Hold a welding torch so that its wire tip lies on the robot's twist axis, and comes back there after the torch is changed.

Datum: centre of the collision mount's front face; x forward along the twist axis, y toward the torch. The mount is 56 mm across, its front edge rounded by 1 mm, with four M5 on a 36 mm circle at 45° and two 5 mm dowels at z = ±11.

The torch clamp sits on a face centred at x 73, y 85 that slopes 11° toward the axis as it runs forward. It needs four M5 on a 36 mm square and two 5 mm dowels, 32 mm apart along the torch.

A sensor holder grips both sides, 46 mm apart, with two M4 on each at x 6, y −20 and −6. One M5 at x 18, y 83 takes a cable clip.

The torch weighs 0.9 kg, and its hose pulls with up to 50 N. Spatter is constant. 500 yearly.

Position matters more than strength here. A bracket milled from one block of 6061-T6 has no weld or bend to set its angle, and the whole outline is cut from one side.

The foot is 12 mm thick. One of its dowel holes is reamed to 5 mm and places it; the other is 5.2 mm and only stops it turning, so the two pins cannot fight over their spacing. Both dowel holes for the clamp are reamed.

The arm under the clamp is 14 mm thick, which gives the M5 threads almost three diameters. The hose's pull of 50 N at 150 mm puts 7,500 / (31 × 14² / 6) = 7 MPa in it, even across two screw holes and the dowel hole between them. Over the 28 mm from its root to the first screws it turns by 7,500 × 28 / (69,000 × 46 × 14³ / 12) = 0.0003 rad, which is 0.1 mm at the wire tip some 310 mm on, so it stays stiff.

Beside the mount the body runs back 32 mm, for a deep root between foot and arm, and stays 8 mm clear of the mount. Only the 8.5 mm fillet behind the foot comes closer: it ends at y 27.5, over the mount's rounded edge, and just misses it. Its 46 mm width gives the sensor holder its two side faces.

The part in FreeCAD (millimetres):

```python
"""Torch bracket. The origin lies on the twist axis, 54 mm behind the centre of the mount's front face."""

import math
import FreeCAD as App
import Part
from FreeCAD import Vector

TORCH_AT, TORCH_LEAN = Vector(-5, 131, 0), 11
TORCH = App.Placement(TORCH_AT, App.Rotation(Vector(0, 0, 1), -TORCH_LEAN))  # the torch's own axes: x runs forward along it
PITCH = {3: 0.5, 4: 0.7, 5: 0.8, 6: 1, 8: 1.25, 10: 1.5, 12: 1.75, 16: 2, 32: 1.5, 50: 3}
TAP_DRILL = {3: 2.5, 4: 3.3, 5: 4.2, 6: 5, 8: 6.8, 10: 8.5, 12: 10.2, 16: 14, 32: 30.5}
CLEAR = {3: 3.4, 4: 4.5, 5: 5.5, 6: 6.6, 8: 9, 10: 11, 12: 13.5, 16: 18}
X, Y, Z = Vector(1, 0, 0), Vector(0, 1, 0), Vector(0, 0, 1)


def outline(points, z):
    """A face at height z whose closed outline runs through (x, y, corner radius)."""
    corners = []
    for before, here, after in zip(points[-1:] + points[:-1], points, points[1:] + points[:1]):
        p, r = Vector(here[0], here[1], z), here[2]
        u = (Vector(before[0], before[1], z) - p).normalize()
        v = (Vector(after[0], after[1], z) - p).normalize()
        half = u.getAngle(v) / 2
        middle = (u + v).normalize()
        corners.append([p + u * (r / math.tan(half)), p + middle * (r / math.sin(half) - r), p + v * (r / math.tan(half))])
    edges = []
    for corner, following in zip(corners, corners[1:] + corners[:1]):
        edges.append(Part.Arc(*corner).toShape())
        if (corner[-1] - following[0]).Length > 1e-6:
            edges.append(Part.LineSegment(corner[-1], following[0]).toShape())
    return Part.Face(Part.Wire(edges))


def circle(x, pcd, count, start=0):
    """Points on a pitch circle about the x axis."""
    angles = [math.radians(start + 360 * k / count) for k in range(count)]
    return [Vector(x, pcd / 2 * math.cos(a), pcd / 2 * math.sin(a)) for a in angles]


DRILL_POINT = 140


def drilled(d, depth, out, spots):
    """Through holes from spots on a face that looks along out."""
    return [Part.makeCylinder(d / 2, depth, p, out * -1) for p in spots]


def tapped(m, depth, out, spots):
    """Blind threads, each with the full depth of its drill."""
    core, full = TAP_DRILL[m], depth + 3 * PITCH[m]
    point = core / 2 / math.tan(math.radians(DRILL_POINT / 2))
    down = out * -1
    tools = []
    for p in spots:
        thread = Part.makeCylinder(m / 2, depth, p, down)
        drill = Part.makeCylinder(core / 2, full, p, down)
        tip = Part.makeCone(core / 2, 0, point, p + down * full, down)
        tools.append(thread.multiFuse([drill, tip]))
    return tools


MOUNT_END = 54
MOUNT_PCD, MOUNT_DOWEL_PCD = 36, 22
CLAMP_HIGH = 20
CLAMP_SPAN = (110, 166)
BRACKET_WIDTH, BRACKET_FOOT, BRACKET_HEEL = 46, 12, -28
CLAMP_DEPTH = 14
CLAMP_SCREWS = [(x, z) for x in (CLAMP_SPAN[0] + 10, CLAMP_SPAN[1] - 10) for z in (-18, 18)]
CLAMP_DOWELS = (CLAMP_SPAN[0] + 12, CLAMP_SPAN[1] - 12)  # they place the lower half and key the torch, whose shoulder lies on the clamp


def on_torch(x, y, z=0):
    return TORCH.multVec(Vector(x, y, z))


def torch_corner(x, y, radius):
    p = on_torch(x, y)
    return (p.x, p.y, radius)


BRACKET_OUTLINE = [
    (MOUNT_END, BRACKET_HEEL, 1),
    (MOUNT_END + BRACKET_FOOT, BRACKET_HEEL, 1),
    (MOUNT_END + BRACKET_FOOT, 36, 20),
    torch_corner(92, -CLAMP_HIGH - 14, 9),
    torch_corner(180, -CLAMP_HIGH - 14, 3),
    torch_corner(180, -CLAMP_HIGH, 3),
    torch_corner(88, -CLAMP_HIGH, 3),
    (56, 88, 6),
    (22, 44, 3),
    (22, 36, 3),
    (MOUNT_END, 36, 8.5),
]
TORCH_UP = TORCH.Rotation.multVec(Y)
CLAMP_THREADS = drilled(5, CLAMP_DEPTH, TORCH_UP, [on_torch(x, -CLAMP_HIGH, z) for x, z in CLAMP_SCREWS])
HOLDER_THREADS = []
for way in (-1, 1):
    HOLDER_THREADS += tapped(4, 8, Z * way, [Vector(MOUNT_END + BRACKET_FOOT / 2, y, way * BRACKET_WIDTH / 2) for y in (-20, -6)])
LEAD_CLIP = tapped(5, 10, Z, [Vector(72, 83, BRACKET_WIDTH / 2)])  # for the seam sensor's cable
BRACKET_DOWELS = drilled(5, CLAMP_DEPTH, TORCH_UP, [on_torch(x, -CLAMP_HIGH) for x in CLAMP_DOWELS])
FOOT_PINS = circle(MOUNT_END, MOUNT_DOWEL_PCD, 2, 90)  # one dowel of the mount places the bracket; the other has play
FOOT_HOLES = (drilled(CLEAR[5], BRACKET_FOOT, X * -1, circle(MOUNT_END, MOUNT_PCD, 4, 45))
              + drilled(5, BRACKET_FOOT, X * -1, FOOT_PINS[:1])
              + drilled(5.2, BRACKET_FOOT, X * -1, FOOT_PINS[1:]))
BRACKET_CUTS = FOOT_HOLES + CLAMP_THREADS + BRACKET_DOWELS + HOLDER_THREADS + LEAD_CLIP

part = outline(BRACKET_OUTLINE, -BRACKET_WIDTH / 2).extrude(Z * BRACKET_WIDTH)
result = part.cut(BRACKET_CUTS)
Part.show(result)
```
